Loads of up to 2.5 kg are tied to this plate with two 20 mm straps, and the plate slides into a tray under a drone. Allow 3 g, which is 74 N.

Datum is the tray's front stop; distances run rearward. The channel is 71.5 mm long, 20 mm wide and 5 mm high, open to the rear and below. Six lips carry the plate, three a side, centred at 12.5, 37.5 and 62.5 mm. They are 12 mm long and 1.8 mm thick, fill the bottom of the channel's height, and leave 15 mm between the two rows.

A sprung hook drops in from above to hold the plate. It is 4 mm wide and 3 mm long, starts 3.4 mm from the stop, and reaches 1.4 mm below the lips' upper face. The tray's two M3 screws, at 12.5 and 64.5 mm on the centreline, have 5.7 mm heads that hang 1.65 mm below the channel's roof, and must go in and out with the plate home. 10,000 a year.

To slide and still leave the belly flush, the plate has two levels. A 1.8 mm floor fills the space between the lips, and two rails, 2.9 mm high, ride on top of them. The rails span 19.4 mm, so there is 0.3 mm of play at each side and above. Their front corners are cut back to find the channel.

Each strap goes up one 21 x 2.5 mm slot, over a 5 mm bar and down the other. Each bar takes 37 N. Its outer end lies 0.9 mm from a screw hole and counts as free to turn, so 37 × 21 / 8 = 97 N mm on 2.7 mm³ gives 36 MPa. The weakest spot is the 2 mm web between the two straps' slots. It takes up to 5/8 of each bar's load, 23 N to each side, and the lips' edge is 4 mm away: 23 × 4 = 92 N mm on 1.08 mm³ gives 85 MPa, if the rails' stiffness against twisting is left out. Moist PA6-GF30 breaks at about 100 MPa, but at little more than half of that where two streams of melt meet, as they may between the slots. So the web as drawn can't be trusted with 74 N. A rib 2 mm wide and 1 mm high must be added on top of it, from rail to rail: 92 N mm on 2.6 mm³ gives 35 MPa. It stays between the straps and slides in under the rear screw's head, which is 1.55 mm above the floor, or 1.25 mm with the plate lifted. PA6-GF30 then carries the load, and moulding forms slots, rails and rib in one shot.

The hook drops into a 4.5 x 5.5 mm window behind a 3 mm front bar. Two 6.2 mm holes let the tray's screws through, heads and all. The mould parts under the rails, so both levels draft away from that plane.

The part in build123d (millimetres):

```python
"""Release plate. A floor that lies flush between the tray's lips, and two rails that rest on them; drafted from the rails' underside.
The tray's front stop is at x = -38.5, and x runs rearward; z = 0 is the tray's top, 2 mm above the channel's roof."""

from build123d import *

CORE_DRAFT = 1
TRAY_X, TRAY_W, TRAY_H, TRAY_WALL = (-40.5, 33), 24, 7, 2
TRAY_SCREW_X, SCREW_WAY = 26, 6.2  # the screws go in through holes in the plate
LIP_W = 2.6
LIP_T = 1.8
RAIL_W, RAIL_PLAY, RAIL_NOSE = 4.2, 0.3, 1
LOOP_L, LOOP_PITCH, LOOP_SLOT, LOOP_BAR = 21, 23, 2.5, 5  # two 20 mm straps each go up one slot, over a bar and down the other
BLOCK_X = (-52.5, TRAY_X[0] + TRAY_WALL)
CATCH_BAR = 3
CATCH_WINDOW = (4.5, 5.5)


def outline(corners):
    """A face through corners (x, y, radius)."""
    with BuildSketch() as shape:
        with BuildLine():
            FilletPolyline(*[c[:2] for c in corners], radius=[c[2] for c in corners], close=True)
        make_face()
    face = shape.sketch.face()
    return face if face.normal_at().Z > 0 else -face


def both_sides(half):
    """Corners of the +y side, followed by their mirror images."""
    return [*half, *[(x, -y, r) for x, y, r in reversed(half) if y]]


front, back, rail = BLOCK_X[1] + 0.1, TRAY_X[1], TRAY_W / 2 - TRAY_WALL - RAIL_PLAY
neck, level = rail + 0.1 - LIP_W, Plane.XY.offset(LIP_T - TRAY_H)
with BuildPart() as plate:
    with BuildSketch(level):
        add(outline(both_sides([(back, neck, 1), (front + 2 * RAIL_NOSE, neck, 2), (front, neck - RAIL_NOSE, 0.5)])))
    extrude(amount=-LIP_T, taper=CORE_DRAFT)
    with BuildSketch(level):
        add(outline([(back, rail - RAIL_W, 0.5), (back, rail, 1), (front + 2 * RAIL_NOSE, rail, 2), (front, rail - RAIL_NOSE, 0.5), (front, rail - RAIL_W, 0.5)]))
        mirror(about=Plane.XZ)
    extrude(amount=TRAY_H - LIP_T - TRAY_WALL - RAIL_PLAY, taper=CORE_DRAFT)
    with BuildSketch(Plane.XY.offset(-TRAY_H)):
        with Locations((front + CATCH_BAR, 0)):
            RectangleRounded(*CATCH_WINDOW, 0.5, align=(Align.MIN, Align.CENTER))
        with GridLocations(LOOP_PITCH, LOOP_BAR + LOOP_SLOT, 2, 2):
            RectangleRounded(LOOP_L, LOOP_SLOT, 1)
        with GridLocations(2 * TRAY_SCREW_X, 0, 2, 1):
            Circle(SCREW_WAY / 2)
    extrude(amount=LIP_T, taper=CORE_DRAFT, mode=Mode.SUBTRACT)

result = plate.part
```
